- Upright member of a benchtop screwdriving machine. It hangs on the front of a cross beam and carries the driving head.
- Datum: the beam's lower edge, on the machine's centre plane.
- Beam, behind: four M8 bolts at heights 20 and 60 mm, 20 mm to each side.
- Head's mounting plate, in front: six M5 screws at heights 98, 258 and 498 mm, 20 mm to each side. Two 8 mm dowels at 113 and 483 mm, in line with the right-hand screws, only keep it straight.
- Wiring duct, behind: M5 screws at 154, 394 and 634 mm, 20 mm left of centre.
- The mounting plate's rear lies 40 mm in front of the beam.
- A plastic cap with two press-in pegs, 40 mm apart, closes each end.
- Load: up to 207 N upward, 109 mm in front of the front face.
- Work passes below, up to 35 mm under the datum.
- Dry workshop; 120 a year.

Every fixing lies 20 mm to one side of the centre plane, and the depth is 40 mm. A standard 40 x 80 profile in 6063-T6, with slots at 40 mm pitch, matches both. Its slots take all 13 screws and both dowels, so the piece needs no drilling: it is sawn and anodised. A solid bar would need 13 threads.

- **Length:** 665 mm from the datum. The top duct screw at 634 mm keeps 31 mm of slot above it, and the lower end stays level with the beam, clear of the work below.
- **Slots:** 8.2 mm wide at the mouth, so an 8 mm dowel runs in them with 0.2 mm of play and sets the plate straight while it can still slide in height.
- **Load:** 207 N x 0.149 m = 31 N m at the beam. Two rows of two bolts, 40 mm apart, take it with about 0.4 kN each.
- **Ends:** the section's two 6.8 mm cores lie 40 mm apart and take the caps' pegs.

CAD program (CadQuery, mm):

```python
"""Column.

x = 0 is the centre plane and z = 0 the beam's lower edge; y = 0 is the middle of the depth, 20 mm in front of the beam.
"""

import cadquery as cq

BOTH = (-1, 1)
CELL = 40  # 40 series profile, slot 8
SLOT_W = 8.2
SLOT_LIP = 4.3
SLOT_DEPTH = 12.5
CORE_D = 6.8
COLUMN_L = 665
SLOTS = [s * CELL / 2 for s in BOTH]


def mirrored(half):
    """A whole outline from its right half."""
    return half + [(-x, y) for x, y in reversed(half)]


def profile_section():
    """Outline and middle hollow of the 40 x 80 profile, its long side first."""
    slot = [(-SLOT_W / 2, 0), (-SLOT_W / 2, SLOT_LIP), (-10, SLOT_LIP), (-10, 7), (-4.5, SLOT_DEPTH)]
    slot += [(-along, depth) for along, depth in reversed(slot)]
    a, b, corner = CELL, CELL / 2, 1.2
    half = [(corner - a, -b), *[(x + along, depth - b) for x in SLOTS for along, depth in slot], (a - corner, -b),
            (a, corner - b), *[(a - depth, along) for along, depth in slot], (a, b - corner)]
    middle = mirrored([(7.5, -17.5), (7.5, -12), (11.5, -6), (11.5, 6), (7.5, 12), (7.5, 17.5)])
    return half + [(-u, -v) for u, v in half], middle


def profile(length):
    rim, middle = profile_section()
    return (
        cq.Workplane("XY")
        .polyline(rim).close()
        .polyline(middle).close()
        .rarray(70, 30, 2, 2).rect(5.4, 5.4)
        .pushPoints([(x, 0) for x in SLOTS]).circle(CORE_D / 2)
        .extrude(length)
    )


result = profile(COLUMN_L)
```
